- Front end of an electric cylinder's rod: passes 13.3 kN and about 12 N m to the customer's slide, and lets grease in.
- Slide: takes an M27 x 2 male thread, at least 45 mm long.
- Thrust tube: 55.93 mm outside; socket with 50 mm pilot 7.5 mm deep, then M48 x 1.5 thread, 29 mm deep in all. Water must not enter this joint.
- Rod seals, fitted from the front, have free lips of 54.8 mm and must slide over this part unhurt.
- With the rod in, a 37 x 4 mm steel plate on the screw's tip lands 20 mm behind the tube's front face. A 16 mm screw head stands 7 mm ahead of the plate; its 3 mm bore takes the grease on.
- Grease comes from a standard M6 nipple, reached from above.
- Hosed daily. Needed: 250 a year.

Turned from 316 bar, since it stands in the wash water. The M27 x 2 stud has 50 mm of thread; its stress area of about 496 mm² sees 27 MPa.

The collar is 54.5 mm across, just under the free seal lips, so a new seal slides over it once the nipple is out. Two flats at 50.8 mm take a spanner. A third flat on top seats the nipple.

The plug has a 49.92 mm pilot with an O-ring groove, then M48 x 1.5 thread, and is 24 mm long. A 39 mm recess, 4 mm deep, receives the steel plate at the right depth. Ahead of the plate's seat a 20 mm pocket clears the screw head.

When the plate lands, it closes that pocket. Grease then goes from the nipple down a 4 mm cross hole, along a 3 mm hole on the axis, into the pocket and on through the screw.

The part in CadQuery (millimetres):

```python
"""Rod end.

z = 0 is the stud's tip, z points to the rear and y is up; the thrust tube's front face lies at z = 67.5.
Sizes named X_... are stations behind the cylinder's mounting face, which lies at z = 74 with the rod in.
"""

import cadquery as cq

PILOT_PLAY = 0.08  # on the diameter of a spigot
PITCH = {3: 0.5, 4: 0.7, 6: 1, 8: 1.25, 10: 1.5}
GLAND_W, GLAND_DEEP = 2.65, 1.5  # groove for the O-ring, 47 x 2
STUD = 27
X_TIP, X_ROD_END, X_TUBE = -74, -18.5, -6.5
ROD_END_D, ROD_END_FLATS = 54.5, 50.8  # for a 2 inch spanner; the seals' lips pass over it without touching
NIPPLE_FLAT, X_NIPPLE = ROD_END_FLATS / 2, -13.5
NIPPLE, NIPPLE_TAP, NIPPLE_DRILL = 6, 7.5, 11
GREASE_D = 4
GREASE_PIN_D = 3
TUBE_THREAD, TUBE_PILOT_D = 48, 50  # the same socket at both ends
PLUG_PILOT, PLUG_L = 7, 24  # what screws into that socket
RELIEF_W, RELIEF_D = 3.15, 45.6  # run-out of an outside thread
STUD_L = X_ROD_END - X_TIP
ROD_END_SEAT = X_TUBE - X_TIP
ROD_END_L = ROD_END_SEAT + PLUG_L
ROD_END_GLAND_Z = ROD_END_SEAT + 2
ROD_END_POCKET_D, ROD_END_POCKET = 20, 15  # clears the shoulder screw's head
STRIKE_D = 37
STRIKE_T = 4
SPIGOT_D = TUBE_PILOT_D - PILOT_PLAY
SPIGOT_END = ROD_END_SEAT + PLUG_PILOT
ROD_END_OUT = [
    (0, 0), (STUD - 3, 0), (STUD, 1.5), (STUD, STUD_L),
    (ROD_END_D - 1, STUD_L), (ROD_END_D, STUD_L + 1),
    (ROD_END_D, ROD_END_SEAT - 0.3), (ROD_END_D - 0.6, ROD_END_SEAT),
    (SPIGOT_D, ROD_END_SEAT), (SPIGOT_D, SPIGOT_END - 0.5), (SPIGOT_D - 1, SPIGOT_END),
    (TUBE_THREAD, SPIGOT_END), (TUBE_THREAD, ROD_END_L - 1.2), (TUBE_THREAD - 2.4, ROD_END_L), (0, ROD_END_L),
]
ROD_END_IN = [
    (0, ROD_END_L - ROD_END_POCKET), (ROD_END_POCKET_D, ROD_END_L - ROD_END_POCKET),
    (ROD_END_POCKET_D, ROD_END_L - STRIKE_T - 0.3), (ROD_END_POCKET_D + 0.6, ROD_END_L - STRIKE_T),
    (STRIKE_D + 2, ROD_END_L - STRIKE_T), (STRIKE_D + 2, ROD_END_L - 0.5), (STRIKE_D + 3, ROD_END_L), (0, ROD_END_L),
]


def turned(points):
    """A solid turned about z from a half section through points (diameter, z)."""
    return cq.Workplane("XZ").polyline([(d / 2, z) for d, z in points]).close().revolve(360, (0, 0, 0), (0, 1, 0))


def band(d0, d1, z, width):
    return cq.Workplane("XY", origin=(0, 0, z)).circle(d1 / 2).circle(d0 / 2).extrude(width)


def stepped_hole(d, deep, core, drilled):
    """From z = 0 down: the finished size, the rest of the drilled hole and the drill's point."""
    return turned([(0, 0), (d, 0), (d, -deep), (core, -deep), (core, -drilled), (0, -drilled - 0.18 * core)])


nipple_at = (0, NIPPLE_FLAT, X_NIPPLE - X_TIP)
nipple_hole = (
    stepped_hole(NIPPLE, NIPPLE_TAP, NIPPLE - PITCH[NIPPLE], NIPPLE_DRILL)
    .rotate((0, 0, 0), (1, 0, 0), -90)
    .translate(nipple_at)
)
grease_hole = cq.Workplane("XZ", origin=nipple_at).circle(GREASE_D / 2).extrude(NIPPLE_FLAT + GREASE_D)
pin_hole = (
    cq.Workplane("XY", origin=(0, 0, ROD_END_L))
    .circle(GREASE_PIN_D / 2)
    .extrude(-(X_TUBE + PLUG_L - X_NIPPLE))
)

# two spanner flats and the nipple's seat
flats = cq.Workplane("XY").box(ROD_END_FLATS, 2 * ROD_END_D, 4 * ROD_END_L).translate((0, NIPPLE_FLAT - ROD_END_D, 0))

result = (
    turned(ROD_END_OUT)
    .cut(band(TUBE_PILOT_D - 2 * GLAND_DEEP, TUBE_PILOT_D, ROD_END_GLAND_Z, GLAND_W))
    .cut(band(RELIEF_D, TUBE_PILOT_D, SPIGOT_END, RELIEF_W))
    .intersect(flats)
    .cut(nipple_hole)
    .cut(grease_hole)
    .cut(turned(ROD_END_IN))
    .cut(pin_hole)
)
```
